- One of two side plates of the lower link in a robot's folding column; 20 a year, in humid air.
- Datum: the foot axis, x toward the knee axis at 250 mm; z from the column's middle plane.
- Foot drive, on the inner side: its face lies at z = 38. It has a 60 mm spigot, six M6 on a 112 mm circle, the first 30° from x, and a 6 mm dowel on that circle at (54.1, −14.5). Its brake, 57 mm across, passes through the plate. Peak torque 484 N·m.
- Foot bearing, 65 x 85 x 10 mm, sits in a fixed cheek whose face is at z = 51. Its inner ring runs on this plate.
- Knee bearing, same size: its outer ring sits in this plate, from z = 38.
- A core block inside takes five M5 screws at (76, 36), (76, −40), (124, −39), (178, −38) and (132, −2).
- A cover outside needs two M3 threads at (198.5, −21.4) and (194.6, 6.3), and a 14 mm cable hole at (121, −18).

The foot bearing must run true to the drive. So the journal that carries its inner ring is part of the plate, cut in the same set-up as the 60 mm bore that centres the drive. That calls for thick 6061 plate, milled from both sides: first the journal's side, then the side of the seats.

The body is 12 mm thick, which leaves 1 mm to the cheek. A 0.8 mm shoulder round the journal keeps the bearing's ring off the plate.

The outline is two arcs joined by tangents. A radius of 70 mm leaves 8.5 mm outside the drive's screw heads; 50 mm leaves 7.5 mm round the knee bearing. That bearing sits 10 mm deep against a 2 mm lip.

All M5 and M6 heads are sunk, since the cheek passes so close. At peak torque the plate alone would see about 20 MPa at the core's screws.

The part in FreeCAD (millimetres):

```python
"""Shin plate left."""

import math

import FreeCAD as App
import Part
from FreeCAD import Vector

SHIN = 250
FORK_GAP = 38
IDLE_T = 12
LINK_R = 50
FOOT_R = 70
SUPPORT_BEARING = (65, 85, 10)  # 6813
J32 = {"spigot": 6, "case": (6, 6, 112), "dowel": (6, 14), "stack": 57}
CASE_SPIGOT_D = 60
SEAT_GRIP = 0.02  # a tight seat is so much under its outer ring: N7
SEAT_PLAY = 0.02  # and a sliding or bonded seat has so much play: H7, g6
DOWEL_PLAY = 0.05  # a dowel is tight in one piece only; its hole in the other is reamed so much over size
BUSHES = {"Plate bush": (14, 12, 12)}  # hole, bore, length
CLEAR = {2: 2.4, 2.5: 2.9, 3: 3.4, 4: 4.5, 5: 5.5, 6: 6.6, 8: 9}
HEAD_D = {2: 3.8, 2.5: 4.5, 3: 5.5, 4: 7, 5: 8.5, 6: 10, 8: 13, 12: 18}
Z = Vector(0, 0, 1)


def polar(radius, angle):
    return radius * math.cos(math.radians(angle)), radius * math.sin(math.radians(angle))


def bolt_circle(pattern, z=0):
    """The points of (screw size, count, circle), half a step off the x axis."""
    _, count, circle = pattern
    return [Vector(*polar(circle / 2, 360 / count * (k + 0.5)), z) for k in range(count)]


def lozenge(a, ra, b, rb, z=0):
    """Two circles and the tangents between them."""
    way = math.degrees(math.atan2(b[1] - a[1], b[0] - a[0]))
    open_by = math.degrees(math.acos((ra - rb) / math.dist(a, b)))

    def on(centre, r, turn):
        return Vector(centre[0], centre[1], z) + Vector(*polar(r, way + turn), 0)

    edges = [
        Part.Arc(on(a, ra, open_by), on(a, ra, 180), on(a, ra, -open_by)).toShape(),
        Part.LineSegment(on(a, ra, -open_by), on(b, rb, -open_by)).toShape(),
        Part.Arc(on(b, rb, -open_by), on(b, rb, 0), on(b, rb, open_by)).toShape(),
        Part.LineSegment(on(b, rb, open_by), on(a, ra, open_by)).toShape(),
    ]
    return Part.Face(Part.Wire(edges))


def posts(points, way, d, length):
    return [Part.makeCylinder(d / 2, length, p, way) for p in points]


def holes(part, points, way, d, depth):
    return part.cut(posts(points, way, d, depth))


def sunk(part, points, way, m, depth, sink):
    """Clearance holes with a counterbore for the screw's head."""
    part = holes(part, points, way, CLEAR[m], depth)
    return holes(part, points, way, HEAD_D[m] + (0.5 if m < 5 else 1), sink)


def lead_in(part, point, way, d, size=0.5):
    """Chamfers the mouth of a bore."""
    return part.cut(Part.makeCone(d / 2 + size, d / 2, size, point, way))


def link_bore(j):
    """The bore in the link that holds a module: a fit on its spigot, or else room for its brake."""
    return CASE_SPIGOT_D if j["spigot"] else j["stack"] + 0.4


def case_dowels(j):
    """A housing with a spigot is clocked by one dowel; the others are located by two."""
    return [polar(j["case"][2] / 2, angle) for angle in ((15,) if j["spigot"] else (0, 180))]


def slip_d(j):
    """The hole that a dowel slips into: in the link, for the housing's dowels, and in the output, for the link's."""
    return j["dowel"][0] + DOWEL_PLAY


IDLE_OUT = FORK_GAP + IDLE_T
CORE_SCREWS = [(76, 36), (76, -40), (124, -39), (178, -38), (132, -2)]
CAP_SCREWS = [(54, -14), (54, 14)]
KNEE_CAP = (130, 188)


def bearing_seat(part, x, z):
    _, outside, width = SUPPORT_BEARING
    centre = Vector(x, 0, z)
    part = holes(part, [centre], Z, outside - SEAT_GRIP, width)
    part = holes(part, [centre], Z, outside - 5, IDLE_T)
    return lead_in(part, centre, Z, outside - SEAT_GRIP)


def trunnion(part, j, seat, back):
    bore, _, width = SUPPORT_BEARING
    journal = bore - SEAT_PLAY
    part = part.multiFuse([
        Part.makeCylinder((bore + 4) / 2, 0.8, Vector(0, 0, back)),
        Part.makeCylinder(journal / 2, width + 0.5, Vector(0, 0, back)),
        Part.makeCone(journal / 2, journal / 2 - 0.5, 0.5, Vector(0, 0, back + width + 0.5)),
    ]).removeSplitter()
    part = holes(part, [Vector(0, 0, seat)], Z, link_bore(j), 40)
    part = lead_in(part, Vector(0, 0, seat), Z, link_bore(j))
    part = sunk(part, bolt_circle(j["case"], back), -Z, j["case"][0], back - seat, j["case"][0])
    return holes(part, [Vector(a, -b, seat) for a, b in case_dowels(j)], Z, slip_d(j), back - seat)


def cap_holes(part, x, cap):
    """The holes in a left-hand plate for the cap over a drive, and for its lead."""
    reach, angle = cap
    place = App.Placement(Vector(x, 0, FORK_GAP), App.Rotation(Z, angle))
    part = holes(part, [place.multVec(Vector(reach, 0, 0))], Z, BUSHES["Plate bush"][0], IDLE_T)
    return holes(part, [place.multVec(Vector(a, b, 0)) for a, b in CAP_SCREWS], Z, 3, IDLE_T)


def make_shin_plate_left():
    p = lozenge((0, 0), FOOT_R, (SHIN, 0), LINK_R, FORK_GAP).extrude(Vector(0, 0, IDLE_T))
    p = trunnion(p, J32, FORK_GAP, IDLE_OUT)
    p = bearing_seat(p, SHIN, FORK_GAP)
    p = cap_holes(p, SHIN, KNEE_CAP)
    p = sunk(p, [Vector(x, y, IDLE_OUT) for x, y in CORE_SCREWS], -Z, 5, IDLE_T, 7)
    return p.removeSplitter()


result = make_shin_plate_left()
Part.show(result)
```
